- Holds the beam of a cutting gantry, 200 mm high, on its truck. The beam's middle lies 298 mm above the truck's flat top.
- Datum: middle of the front edge, on the truck. x across, y back, z up.
- Front: an 8 mm steel plate, 180 wide at its foot, that carries the beam. Right side: a flat 4 mm cheek with its outer face at x = 85, ending at y = 326. Both can be welded on.
- Left: a 40 mm square brace meets the left side at 45°, centred on y = 280, z = 298.
- Left: an electrical cabinet hangs on four M6 screws at y = 56 and 281, z = 43 and 243.
- Cables cross from side to side at about z = 335, between y = 20 and 200.
- Load: about 1,000 N m of twist about the upright axis.
- 40 a year.

Twist settles the form. A folded angle of 4 mm sheet, left open, would see about 380 MPa under 1,000 N m and yield. Closed by the front plate and the cheek into a box of about 166 × 332, the shear in a full wall is 1,000,000 / (2 × 166 × 332 × 4) = 2.3 MPa.

So this piece is the back and the left side in one, laser-cut from S235 and folded once. That leaves the box open for welding until the cheek goes on, and the fold saves a seam at the loaded rear corner. The brace lands close to that corner, where the back wall stands behind it.

The cable window, 180 × 70, lies ahead of the brace with about 50 mm of full wall between them. Four 8.7 mm holes take pressed-in M6 nuts, because nobody can hold a nut inside the closed box.

The part in OpenSCAD (millimetres):

```openscad
// Beam bracket.

$fn = 96;

eps = 0.01;

CLINCH_HOLE = 8.7; // M6
BEAM_Y = 4850;
FRAME_TOP = 740;
PAD_T = 10;
SHIM_T = 2; // made up at each pad from leaves of 0.1 to 1
RAIL_FOOT_T = 6;
WEB_H = 75;
RAIL_CAP_T = 10;
GRIND = 0.4; // a side
HEAD_H = 15 - 2 * GRIND;
WEB_LOW = FRAME_TOP + PAD_T + SHIM_T + RAIL_FOOT_T;
RAIL_TOP = WEB_LOW + WEB_H + RAIL_CAP_T + HEAD_H;
BEAM_TOP = 1370;
BEAM_TUBE = 150;
STRIP_GROUND = 5.5;
BEAM_D = BEAM_TUBE + 2 * STRIP_GROUND;
TRUCK_TOP = 115;
BEAM_PLATE_T = 8;
TOWER_T = 4;
TOWER_W = 170;
TOWER_L = 330;
TOWER_Y = BEAM_Y + BEAM_D + BEAM_PLATE_T;
TOWER_H = BEAM_TOP - TOWER_T - RAIL_TOP - TRUCK_TOP;
TOWER_WINDOW = [20, 200, 300, 370];
BACKPLATE_Y = 5300;
BACKPLATE_Z = 1045;
BACKPLATE_SCREWS = [[0, 225], [-30, 170]];
TOWER_LOW = RAIL_TOP + TRUCK_TOP;

function arc(centre, r, from, to, steps = 24) =
    [for (i = [0:steps])
        let (a = from + (to - from) * i / steps)
        centre + r * [cos(a), sin(a)]];

module rounded(xs, ys, radius) {
    translate([xs[0], ys[0]])
        offset(r = radius) offset(delta = -radius)
            square([xs[1] - xs[0], ys[1] - ys[0]]);
}

// The section of a folded sheet, with an inside radius equal to its thickness.
module folded() {
    radius = TOWER_T;
    bend = [-TOWER_W / 2 + TOWER_T + radius, TOWER_L - TOWER_T - radius];
    polygon(concat(
        [[TOWER_W / 2, TOWER_L]],
        arc(bend, radius + TOWER_T, 90, 180),
        [[-TOWER_W / 2, 0], [-TOWER_W / 2 + TOWER_T, 0]],
        arc(bend, radius, 180, 90),
        [[TOWER_W / 2, TOWER_L - TOWER_T]]
    ));
}

module tower_window() {
    translate([-TOWER_W / 2 - eps, 0, 0])
        rotate([90, 0, 90])
            linear_extrude(TOWER_T + 2 * eps)
                rounded([TOWER_WINDOW[0], TOWER_WINDOW[1]],
                        [TOWER_WINDOW[2], TOWER_WINDOW[3]], 20);
}

// With its cheek and the beam plate it makes a box that stands on the truck.
module beam_bracket() {
    difference() {
        linear_extrude(TOWER_H) folded();
        tower_window();
        for (x = BACKPLATE_SCREWS[0], y = BACKPLATE_SCREWS[1])
            translate([-TOWER_W / 2 - eps, BACKPLATE_Y - x - TOWER_Y, BACKPLATE_Z + y - TOWER_LOW])
                rotate([0, 90, 0])
                    cylinder(d = CLINCH_HOLE, h = TOWER_T + 2 * eps);
    }
}

beam_bracket();
```
